An ink box on a printer has a sloping lid that the operator unscrews to change bottles. Inside the box, near the lid's lower edge, the lid's screws need something to hold.

- The box is 467.6 mm wide inside, with side walls of 1.2 mm steel that can be welded.
- The lid slopes at 24° and its flat underside should rest on the part.
- Two M4 screws pass through the lid, 150 mm either side of the middle. Their threads must survive frequent use, and nobody can reach a nut.
- A bar under the lid, 120 mm long, hooks against the part's upper edge when the screws are out, so that the lid cannot slide off. It may push down the slope with 50 N.
- The lid weighs about 1.5 kg.
- Bottles are lifted out past it, so it should take little of the opening.
- 100 a year.

A straight strip from wall to wall gives the screws their hold and the lid's bar its edge to hook on. I cut it by laser from 3 mm S235, 467.6 mm long to fit between the side walls, and weld it in at the lid's slope.

Its width of 24 mm leaves room around the nuts and takes little from the opening. Two 5.4 mm holes, 300 mm apart, take M4 clinch nuts from below. Their threads last longer than threads cut in 3 mm plate, and they cannot turn when the operator drives the screws.

The push of the lid's bar lies in the strip's plane, where it is 24 mm deep. With 50 N at mid-span and free ends, the bending stress is 50 × 467.6 / 4 / 288 = 20 MPa. Across its thickness it is springy, which does no harm: the screws draw it up against the lid.

CAD program (build123d, mm):

```python
"""Lid ledge."""

from build123d import *

PX = (1, 0, 0)
PY = (0, 1, 0)
PZ = (0, 0, 1)
CUT = Mode.SUBTRACT
CLINCH = {3: (4.2, 6.3, 1.5), 4: (5.4, 7.9, 2), 6: (8.7, 11, 4)}  # shank, body, height


def about(size, middle=0):
    return middle - size / 2, middle + size / 2


def row(pitch, count, middle=0):
    return [middle + pitch * (k - (count - 1) / 2) for k in range(count)]


THIN = 1.2
STRAP = 3
INK_X = (-420, 50)
LEDGE_W = 24
LID_SCREWS = [(x, 0) for x in row(300, 2)]


def seat(origin, z=PZ, x=None):
    """A place whose z axis points along z."""
    return Location(Plane(origin, x_dir=x or (PY if abs(tuple(z)[0]) > 0.9 else PX), z_dir=z))


def block(x, y, z, mode=Mode.ADD):
    with Locations((sum(x) / 2, sum(y) / 2, sum(z) / 2)):
        Box(abs(x[1] - x[0]), abs(y[1] - y[0]), abs(z[1] - z[0]), mode=mode)


def pegs(points, along, d, length, mode=Mode.ADD):
    with Locations(*[seat(p, along) for p in points]):
        Cylinder(d / 2, length, align=(Align.CENTER, Align.CENTER, Align.MIN), mode=mode)


def barrel(d, z0, z1, mode=Mode.ADD, at=((0, 0),)):
    pegs([(x, y, z0) for x, y in at], PZ, d, z1 - z0, mode)


with BuildPart() as ledge:
    block(about(INK_X[1] - INK_X[0] - 2 * THIN), about(LEDGE_W), (0, STRAP))
    barrel(CLINCH[4][0], 0, STRAP, CUT, LID_SCREWS)

result = ledge.part
```
